This part closes one end of a bench-top linear axis: it joins two rails and carries the motor between them. Dimensions are from the motor shaft's axis, which lies 30 mm above the bench.

- Rails: 20 × 20 mm aluminium profile with 1.5 mm corner radii, centred 45 mm to each side at shaft height. Each has an M5 thread in the middle of its end. They must not turn about that thread.
- Motor, on the face away from the rails: 57 mm square, pilot 38.1 mm across and 1.6 mm high, four 5 mm holes on a 47.14 mm square.
- Load: 0.64 N m of motor torque and 0.65 kg of motor. Screw thrust is taken elsewhere.
- A 4.5 mm cable lies on the bench and must pass the part 52 mm to the left of the axis, seen from the motor.
- The motor may reach 57 °C.
- 50 a year, without tooling.

With no thrust to carry, this can be a light plate. The torque puts only 0.64 / (4 × 0.0333) = 4.8 N on each motor screw. I take 5 mm acrylic, laser-cut to 120 × 60 mm, so its lower edge comes down to the bench.

Each rail end sits in a milled pocket 20.3 mm square and 1 mm deep. The pocket stops the rail turning about its single M5 screw and leaves 4 mm of sheet under the screw's washer. A small lead-in helps the rail find it. The pocket's corners have a 1.6 mm radius, which an end mill can leave.

The pilot hole is 38.5 mm, 0.4 mm over the pilot, and centres the motor. Four 4.5 mm holes take M4 screws. Pilot hole, pockets and screw holes are milled in one set-up, so the rails and the motor share one datum.

A notch 7 mm wide and 7 mm high in the lower edge lets the cable through. At 57 °C acrylic is still firm but creeps faster under load, so the screws must be tightened lightly.

The part in FreeCAD (millimetres):

```python
"""Motor plate."""

import FreeCAD as App
import Part
from FreeCAD import Vector

PROFILE = 20
RAIL_SPACING = 90
AXIS_HEIGHT = 30
SHEET = 5
CORNER_R = 3
SEAT_DEPTH = 1  # locates a profile's end
SEAT_PLAY = 0.3
SEAT_R = 1.6
END_PLATE = (120, 2 * AXIS_HEIGHT)
CABLE_NOTCH = (7, 7)  # width, height
CLEAR = {2: 2.4, 3: 3.2, 4: 4.5, 5: 5.5}  # clearance holes
LEAD_IN = 0.3
MOTOR_HOLES = 47.14
PILOT_HOLE = {"acrylic": 38.5, "steel": 38.3}
CLIP_REACH = 7
RAIL_Y = RAIL_SPACING / 2
CABLE_Y = RAIL_Y + CLIP_REACH  # of the motor's cable, under the left rail as seen from the motor
RAIL_SEATS = [(-RAIL_Y, 0), (RAIL_Y, 0)]
MOTOR_SQUARE = [(i * MOTOR_HOLES / 2, j * MOTOR_HOLES / 2) for i in (-1, 1) for j in (-1, 1)]


def rounded_rectangle(width, height, radius, z=0):
    """A centred wire at height z."""
    x, y = width / 2 - radius, height / 2 - radius
    centres = [(x, y), (-x, y), (-x, -y), (x, -y)]
    arcs = [
        Part.makeCircle(radius, Vector(cx, cy, z), Vector(0, 0, 1), 90 * i, 90 * (i + 1))
        for i, (cx, cy) in enumerate(centres)
    ]
    edges = []
    for i, arc in enumerate(arcs):
        following = arcs[(i + 1) % 4]
        edges += [arc, Part.makeLine(arc.Vertexes[-1].Point, following.Vertexes[0].Point)]
    return Part.Wire(edges)


def profile_seat():
    """The room for a profile's end, with its lead-in, below z = 0."""
    size = PROFILE + SEAT_PLAY
    floor = Part.Face(rounded_rectangle(size, size, SEAT_R, -SEAT_DEPTH))
    seat = floor.extrude(Vector(0, 0, SEAT_DEPTH - LEAD_IN))
    sections = [
        rounded_rectangle(size + 2 * grown, size + 2 * grown, SEAT_R + grown, z)
        for z, grown in ((-LEAD_IN, 0), (0, LEAD_IN))
    ]
    return seat.fuse(Part.makeLoft(sections, True, True))


def motor_plate_outline():
    outline = Part.Face(rounded_rectangle(*END_PLATE, CORNER_R))
    pilot = Part.Face(Part.Wire(Part.makeCircle(PILOT_HOLE["acrylic"] / 2)))  # NEMA 23 pilot
    r = CABLE_NOTCH[0] / 2
    top = -AXIS_HEIGHT + CABLE_NOTCH[1]
    bottom = -AXIS_HEIGHT - CABLE_NOTCH[1]
    left, right = CABLE_Y - r, CABLE_Y + r
    a, b = Vector(left, bottom, 0), Vector(right, bottom, 0)
    c, d = Vector(right, top - r, 0), Vector(left, top - r, 0)
    notch = Part.Face(Part.Wire([
        Part.makeLine(a, b),
        Part.makeLine(b, c),
        Part.Arc(c, Vector(CABLE_Y, top, 0), d).toShape(),
        Part.makeLine(d, a),
    ]))
    return outline.cut(pilot).cut(notch).Faces[0]


plate = motor_plate_outline().extrude(Vector(0, 0, SHEET))
for x, y in RAIL_SEATS:
    plate = plate.cut(profile_seat().translated(Vector(x, y, SHEET)))
holes = [Part.makeCylinder(CLEAR[5] / 2, SHEET, Vector(x, y, 0)) for x, y in RAIL_SEATS]
holes += [Part.makeCylinder(CLEAR[4] / 2, SHEET, Vector(x, y, 0)) for x, y in MOTOR_SQUARE]  # NEMA 23 holes
plate = plate.cut(holes)

result = plate.removeSplitter()
Part.show(result)
```
